Air pushes this part to and fro in a 20 H8 bore, 25 mm each way at up to 500 mm/s; 20,000 a year are wanted. Datum: its front face.
- Rod: 5.98 mm tail, with a 7.96 mm step 2.5 mm ahead of the datum. A groove in the tail, 4.5 mm at its root with 45° flanks, lies 15.9 to 17.9 mm behind. An O-ring, 4.5 x 1, sits in a second groove 5.8 to 7.2 mm behind, and seals the tail in this part's bore. The joint takes 900 N both ways.
- One double-acting seal, 20.3 x 13.8 x 2.2.
- One split magnet ring, 19.4 x 14 x 4, toward the front.
- A soft stop ring on each end: 17 mm across, 3 mm thick, with an 8.2 mm inner bead 0.9 mm wide at mid-thickness. It may be squeezed 1.8 mm.
- Beyond each stop ring there is a recess 10 mm across for whatever projects, 1.3 mm deep in front and 4.6 mm behind.
- Side load is slight; -10 to 60 °C.

Aluminium keeps the moving mass low, does not short the magnet's field, and folds well enough for a swaged joint. I turn the piston from 6061-T6 bar with a straight rear lip, 2.1 mm long and 1.1 mm thick. Once the piston sits against the rod's step, a 45° die folds the lip in until it fills the groove: 900 N on 12.2 mm² is 74 MPa.

The body is 19.9 mm across and 13.4 mm long. Magnet and seal have grooves down to 14 mm, 4.2 and 2.6 mm wide, with lands between and beside them that guide the piston. There is no wear ring, as the side load is slight.

A 9 mm hub, 2.5 mm long, stands on each face. It ends 0.5 mm below the stop ring's face, and enters the 10 mm recess when the ring is squeezed. A groove 1 mm wide in each hub holds the ring's bead.

The part in FreeCAD (millimetres):

```python
"""Piston. From its front face at z = 0, backward; swaged=False gives the turned blank with its straight lip."""

import FreeCAD as App
import Part
from FreeCAD import Vector

BORE = 20
EDGE = 0.3
BUMPER_T = 3
PISTON_D, PISTON_L, PISTON_BORE = BORE - 0.1, 13.4, 6
STEP_D, STEP_L = 18, 0.5  # the faces that back the bumpers
CORE_D, MAGNET_AT, MAGNET_W, SEAL_AT, SEAL_W = 14, 2, 4.2, 7.7, 2.6
HUB_D, HUB_L, NECK_D, NECK_W = 9, 2.5, 8.2, 1  # the hubs pass freely into the 10 mm recesses beyond the stop rings
LIP_L = 2.1  # the rear lip as turned: it holds the metal that fills the rod's groove
TAIL_D = PISTON_BORE - 0.02
SWAGE_D = 4.5
SWAGE_W = 2
SWAGE_FLANK = (TAIL_D - SWAGE_D) / 2


def round_step(d, z0, z1):
    """A cylinder on the z axis, from z0 to z1."""
    return Part.makeCylinder(d / 2, abs(z1 - z0), Vector(0, 0, min(z0, z1)))


def half_section(*corners):
    """A face to revolve about z, from (diameter, z) corners."""
    points = [Vector(d / 2, 0, z) for d, z in corners]
    return Part.Face(Part.makePolygon(points + points[:1]))


def ring_groove(d_floor, d_out, z0, width):
    """The ring that cuts a square groove from z0 upward."""
    section = half_section((d_floor, z0), (d_out, z0), (d_out, z0 + width), (d_floor, z0 + width))
    return section.revolve(Vector(0, 0, 0), Vector(0, 0, 1), 360)


def circles_at(part, z, d):
    """The circular edges of diameter d about the z axis at height z."""
    return [e for e in part.Edges if isinstance(e.Curve, Part.Circle) and abs(e.Curve.Radius - d / 2) < 1e-3 and (e.Curve.Center - Vector(0, 0, z)).Length < 1e-3]


def swage_groove(z):
    """The corners of the rod's groove, from z upward."""
    return (TAIL_D, z), (SWAGE_D, z + SWAGE_FLANK), (SWAGE_D, z + SWAGE_W - SWAGE_FLANK), (TAIL_D, z + SWAGE_W)


swaged = True

root = -PISTON_L - HUB_L
piston = round_step(PISTON_D, -STEP_L, STEP_L - PISTON_L)
piston = piston.makeChamfer(EDGE, [e for e in piston.Edges if isinstance(e.Curve, Part.Circle)])
steps = [round_step(STEP_D, 0, -PISTON_L), round_step(HUB_D, HUB_L, root)]
if not swaged:
    steps.append(round_step(NECK_D, root, root - LIP_L))
piston = piston.multiFuse(steps).removeSplitter()
piston = piston.cut(round_step(PISTON_BORE, HUB_L + 1, root - LIP_L - 1))
piston = piston.makeChamfer(EDGE, circles_at(piston, HUB_L, PISTON_BORE))  # leads the rod and its gasket in
piston = piston.cut(ring_groove(CORE_D, BORE, -MAGNET_AT - MAGNET_W, MAGNET_W))
piston = piston.cut(ring_groove(CORE_D, BORE, -SEAL_AT - SEAL_W, SEAL_W))
for middle in (BUMPER_T / 2, -PISTON_L - BUMPER_T / 2):
    piston = piston.cut(ring_groove(NECK_D, STEP_D, middle - NECK_W / 2, NECK_W))  # takes the bumper's bead
if swaged:  # a 45 degree die folds the lip in until the groove is full
    tip = root - SWAGE_W
    lip = half_section(*swage_groove(tip), (NECK_D, root), (NECK_D, tip + (NECK_D - TAIL_D) / 2))
    piston = piston.fuse(lip.revolve(Vector(0, 0, 0), Vector(0, 0, 1), 360)).removeSplitter()

result = piston
Part.show(result)
```
